An aileron on a drone's wing is both hinged and driven at this rib, 1,960 mm out, where the chord is 538 mm and starts 171 mm ahead of the main spar, under 0.8 mm skins. From the main spar's station and the chord plane, the rib fits a 50.8 mm spar at (0, 21), a 19.05 mm spar at (160, 20) and a lead bush of 10 mm at (43, 20), and reaches through a web at 217 mm to a hinge at (245, 13) that takes a 12 mm bush; a 64 x 26 mm servo drives the aileron through a 140 mm link, its shaft 20 mm from the case's end, on four M3 screws 72 x 14 mm apart. The servo gives 8 N m at its peak on a 32 mm arm, the upper stringers cut up to 9 mm into the rib and the lower ones 5 mm, a nose strip inside the skins reaches 14 mm aft of the leading edge, and 60 are needed a year.

At its peak the servo pushes with 8 / 0.032 = 250 N. With servo and hinge in one plate, that force closes inside the rib, and only its couple of 250 x 0.032 = 8 N m goes on into the spars and skins. It also fixes the link's length, so the linkage needs little setting.

I cut the rib from 3.04 mm 7075-T6 sheet on the laser. That is thick enough to tap M3 for the servo's screws, and it gives the bush a firm seat, drilled and reamed to 12 mm after cutting. Plywood would hold neither well.

A lug 19 mm wide carries the hinge through the web, with 3.5 mm of metal round the bush. The servo's window has 0.4 mm of play and is tilted 4 degrees, in line with the link.

Three windows follow the wing's section and save mass. They stay 16 mm from the upper surface, clear of the stringer notches, and 11 mm from the lower one.

The part in CadQuery (millimetres):

```python
"""Hinge rib 2."""

import math
from itertools import accumulate
import cadquery as cq

BOND = 0.15  # glue line
SHEET = 3.04
ROOT_X, TIP_X = 285, 2925
JOINT_X = 1400
ROOT_LEAD, TIP_LEAD, ROOT_CHORD, TIP_CHORD = -330, -80, 760, 410
WING_SECTION, WING_WALL = (0.15, 0.04), 0.8  # thickness and camber
BLUNT, ROLL_OFF = 3, 12  # the trailing edge is rounded
SPAR_Z, REAR_SPAR = 21, (160, 20)
OUTER_SPAR_D = 50.8
REAR_SPAR_D = 19.05
LIGHT_WAY = (43, 20)
LEAD_WAY_D = 10
HINGE_RIB_BAYS = ((-144, -92), (-86, -32), (175, 209))  # each window's front and rear edge
BAY_RIMS, BAY_CORNER = (16, 11), 4  # from the windows to the upper and the lower surface
NOSE_LAP = 14
STRINGER = 3
STRINGERS = {"Outer upper stringer": (1, [(1406, 0.11 + 0.06 * k) for k in range(10)], ((0, 16), (650, 7.5), (1070, 4.5), (1512, 4.5))),
             "Outer lower stringer": (-1, [(1406, share) for share in (0.1, 0.25, 0.38, 0.6)], ((0, 5), (1512, 5)))}
HINGE_Y = 245
AILERON_HINGE = 560
AILERON_WEB, AILERON_LINK, AILERON_LINK_LEAN = 217, 140, 4
BUSH_D = 12
KNUCKLE = 19
SERVO_CASE, SERVO_AXIS, SERVO_PITCH = (64, 26), 20, 14

FOIL_STEPS = (0, 0.0012, 0.005, 0.0125, 0.026, 0.047, 0.08, 0.125, 0.19, 0.27, 0.37, 0.48, 0.59, 0.7, 0.8, 0.88, 0.95, 1)


def naca(s, thickness, camber):
    """Half thickness and camber line of a four-digit section of unit chord."""
    half = 5 * thickness * (0.2969 * math.sqrt(s) - 0.126 * s - 0.3516 * s ** 2 + 0.2843 * s ** 3 - 0.1036 * s ** 4)
    return half, camber * ((0.8 * s - s * s) / 0.16 if s < 0.4 else (0.2 + 0.8 * s - s * s) / 0.36)


def foil_height(u, chord, side):
    """How far the upper (1) or lower (-1) surface stands from the chord plane, u behind the leading edge."""
    half, camber = naca(u / chord, *WING_SECTION)
    return chord * (half + side * camber) + BLUNT * (u / chord - (max(u - chord + ROLL_OFF, 0) / ROLL_OFF) ** 3)


def foil_points(lead, chord, side, inset=0.0):
    """One surface as (y, z), from the leading edge to just short of the trailing edge."""
    points = []
    for u in [s * (chord - 30) for s in FOIL_STEPS] + [chord - 19, chord - 12]:
        h = foil_height(u, chord, side)
        slope = math.atan2(foil_height(u + 1e-4, chord, side) - h, 1e-4) if u else math.pi / 2
        points.append((lead + u + inset * math.sin(slope), side * (h - inset * math.cos(slope))))
    return points


def spline_parameters(points):
    return [0, *accumulate(math.dist(a, b) for a, b in zip(points, points[1:]))]


def wing_at(x):
    """Leading edge and chord at a distance from the middle."""
    f = (x - ROOT_X) / (TIP_X - ROOT_X)
    return ROOT_LEAD + (TIP_LEAD - ROOT_LEAD) * f, ROOT_CHORD + (TIP_CHORD - ROOT_CHORD) * f


def surface_z(x, y, side):
    lead, chord = wing_at(x)
    return side * foil_height(y - lead, chord, side)


def hinge_z(x):
    inner, outer = ((surface_z(s, HINGE_Y, 1) + surface_z(s, HINGE_Y, -1)) / 2 for s in (JOINT_X, TIP_X))
    return inner + (outer - inner) * (x - JOINT_X) / (TIP_X - JOINT_X)


def under_skin(x, share, side):
    """A point on the glue line inside a skin, and the skin's outward normal there."""
    lead, chord = wing_at(x)
    y = lead + share * chord
    point, aft, out = (cq.Vector(a, b, surface_z(a, b, side)) for a, b in ((x, y), (x, y + 0.1), (x + 1, y)))
    normal = ((out - point).cross(aft - point) * side).normalized()
    return point - normal * (WING_WALL + BOND), normal


def stringer_plane(side, x, share):
    """On the glue line inside a skin, with X along the stringer and Y into the wing."""
    start, normal = under_skin(x, share, side)
    end, _ = under_skin(x + 1000, share, side)
    along = end - start
    return cq.Plane(origin=start, xDir=along, normal=normal.cross(along))


def stringer_notches(x, thick):
    """A cutter for each stringer that crosses the rib."""
    notches = []
    for side, starts, depths in STRINGERS.values():
        for plane in (stringer_plane(side, *start) for start in starts):
            along = (x - plane.origin.x) / plane.xDir.x
            for (a, deep), (b, shallow) in zip(depths, depths[1:]):
                if a <= along < b:
                    foot = plane.toWorldCoords((along, deep + (shallow - deep) * (along - a) / (b - a) + BOND))
                    lean = math.degrees(math.atan2(-plane.yDir.y, plane.yDir.z))
                    notches.append(
                        cq.Workplane("XY")
                        .box(STRINGER + 2 * BOND + thick * abs(plane.xDir.y), 20, 2 * SHEET)
                        .translate((0, -10, 0))
                        .rotate((0, 0, 0), (0, 0, 1), lean)
                        .translate((foot.y, foot.z, 0))
                    )
    return notches


def holes(d, points):
    return cq.Workplane("XY").pushPoints(points).circle(d / 2).extrude(SHEET, both=True)


def rib_bay(x, span):
    """A window that follows the wing's section."""
    corners = [(y, round(surface_z(x, y, side) - side * rim, 1)) for side, rim in zip((1, -1), BAY_RIMS) for y in span[::-side]]
    return (
        cq.Workplane("XY", origin=(0, 0, -SHEET))
        .polyline(corners).close()
        .extrude(2 * SHEET)
        .edges("|Z").fillet(BAY_CORNER)
    )


def servo_seat():
    """The servo's window and its four M3 holes, with the link's hinge end at the origin."""
    length, width = SERVO_CASE
    screws = [(x, side * SERVO_PITCH / 2) for x in (SERVO_AXIS - length - 4, SERVO_AXIS + 4) for side in (-1, 1)]
    return (
        cq.Workplane("XY")
        .box(length + 0.4, width + 0.4, 2 * SHEET)
        .translate((SERVO_AXIS - length / 2, 0, 0))
        .union(holes(3, screws))
        .translate((-AILERON_LINK, 0, 0))
    )


x = JOINT_X + AILERON_HINGE
hinge = (HINGE_Y, hinge_z(x))

# a rib that fits inside the skins
lead, chord = wing_at(x + SHEET / 2)
upper, lower = (foil_points(lead, chord, side, WING_WALL + BOND) for side in (1, -1))
upper_model, lower_model = (foil_points(0, 500, side) for side in (1, -1))
rib = (
    cq.Workplane("XY")
    .spline(upper, parameters=spline_parameters(upper_model))
    .lineTo(*lower[-1])
    .spline(lower[::-1], parameters=spline_parameters(lower_model[::-1]))
    .wire()
    .extrude(SHEET / 2, both=True)
)

# it clears the nose strip and ends at the aileron web
front, end = wing_at(x)[0] + NOSE_LAP + 1.5, AILERON_WEB - 0.1
rib = rib.intersect(
    cq.Workplane("XY").box(end - front, 400, 2 * SHEET, centered=(False, True, True)).translate((front, 0, 0))
)

# the lug that reaches through the web to the hinge
reach = HINGE_Y - AILERON_WEB + 20
rib = rib.union(
    cq.Workplane("XY", origin=(HINGE_Y - reach / 2, hinge[1], 0))
    .slot2D(reach + KNUCKLE, KNUCKLE)
    .extrude(SHEET / 2, both=True)
)
rib = rib.cut(holes(BUSH_D, [hinge]))

for notch in stringer_notches(x, SHEET):
    rib = rib.cut(notch)

rib = (
    rib.cut(holes(OUTER_SPAR_D + 2 * BOND, [(0, SPAR_Z)]))
    .cut(holes(REAR_SPAR_D + 2 * BOND, [REAR_SPAR]))
    .cut(holes(LEAD_WAY_D, [LIGHT_WAY]))
)

for span in HINGE_RIB_BAYS:
    rib = rib.cut(rib_bay(x, span))

result = rib.cut(
    servo_seat()
    .rotate((0, 0, 0), (0, 0, 1), AILERON_LINK_LEAN)
    .translate((*hinge, 0))
)
```
